Two 10 mm air hoses and an 8 mm cable run down the side of a moving lift column to the gripper at its foot. They need a cover that travels with them.

- Column side: flat, 100 deep, with an upright slot 25 either side of its middle. Each takes M8 slot nuts at any height.
- Lines: side by side over about 45 mm, 30 off the column's side.
- An energy chain hands them over from above. Its end reaches down to 769 above the column's foot.
- Below, the lines turn out towards the valves: the hoses 20 above the foot with a 31 mm bend radius, the cable 45 above it with 30 mm.
- Keep within 100 of the column's side.
- Moves at 1 m/s, some 2,500 times a day. 40 a year.

The lines need no more than a smooth channel, so a length of rectangular aluminium tube does it: 80 x 50 with 2 mm walls, 6063-T6, sawn and anodised. Inside it is 76 x 46, which takes the 45 mm row with room to pull a hose through.

I make it 680 long and set it 85 above the column's foot. Its top then ends 4 below the energy chain, and the open space underneath lets the hoses turn without kinking.

Two M8 screws hold it, 80 and 600 from its lower end, in the slot 25 off the middle. Each goes through a 9 mm hole in the wall against the column. A 14 mm hole opposite lets in the screw's head and the key. The heads stand 8 off the inner wall and the lines run well beyond them, so nothing rubs. Left as cut, the edges would score a hose as it is pulled through, so the inner edges of both ends and of the 14 mm holes are broken by 0.5 before anodising. A hooked deburring blade reaches those of the holes from outside.

The model, in FreeCAD:

```python
"""Column duct. z = 0 is its lower end, 85 above the column's foot; its +X side lies against the column."""

import FreeCAD as App
import Part
from FreeCAD import Vector

RIGHT = Vector(1, 0, 0)
LEFT = Vector(-1, 0, 0)
CLEAR = {4: 4.5, 5: 5.5, 6: 6.6, 8: 9, 10: 11, 12: 13.5}


def row(count, pitch):
    return [(k - (count - 1) / 2) * pitch for k in range(count)]


SIDE_SLOTS = row(2, 50)
SINK = {6: (11, 7), 8: (14, 9)}  # counterbores for ISO 4762 heads
DUCT_W = 50
DUCT_D = 80
DUCT_WALL = 2
DUCT_L = 680
DUCT_SCREWS = (80, 600)
EDGE_BREAK = 0.5
TOL = 0.001


def drill(shape, points, way, d, depth):
    """Holes from the given points inward."""
    return shape.cut([Part.makeCylinder(d / 2, depth, p, way) for p in points])


def rounded_bar(w, h, r, length):
    """Bar along Z, centred on the axis, with its long edges rounded."""
    bar = Part.makeBox(w, h, length, Vector(-w / 2, -h / 2, 0))
    return bar.makeFillet(r, [e for e in bar.Edges if e.BoundBox.ZLength > length / 2])


def tube(w, h, wall, r, length):
    outside = rounded_bar(w, h, r, length)
    return outside.cut(rounded_bar(w - 2 * wall, h - 2 * wall, r - wall, length))


duct = tube(DUCT_W, DUCT_D, DUCT_WALL, DUCT_WALL + 1, DUCT_L)
duct = drill(duct, [Vector(DUCT_W / 2, SIDE_SLOTS[1], z) for z in DUCT_SCREWS], LEFT, CLEAR[8], DUCT_WALL)
duct = drill(duct, [Vector(-DUCT_W / 2, SIDE_SLOTS[1], z) for z in DUCT_SCREWS], RIGHT, SINK[8][0], DUCT_WALL)  # for screw and key

key_wall = -DUCT_W / 2 + DUCT_WALL  # x of the inner face that the 14 mm holes open into
rims = []
for edge in duct.Edges:
    c = edge.CenterOfMass
    at_end = min(abs(c.z), abs(c.z - DUCT_L)) < TOL
    inside = abs(c.x) < DUCT_W / 2 - DUCT_WALL + TOL and abs(c.y) < DUCT_D / 2 - DUCT_WALL + TOL
    key_hole = isinstance(edge.Curve, Part.Circle) and abs(c.x - key_wall) < TOL
    if (at_end and inside) or key_hole:
        rims.append(edge)
duct = duct.makeChamfer(EDGE_BREAK, rims)  # hoses are pulled past these edges

result = duct
Part.show(result)
```
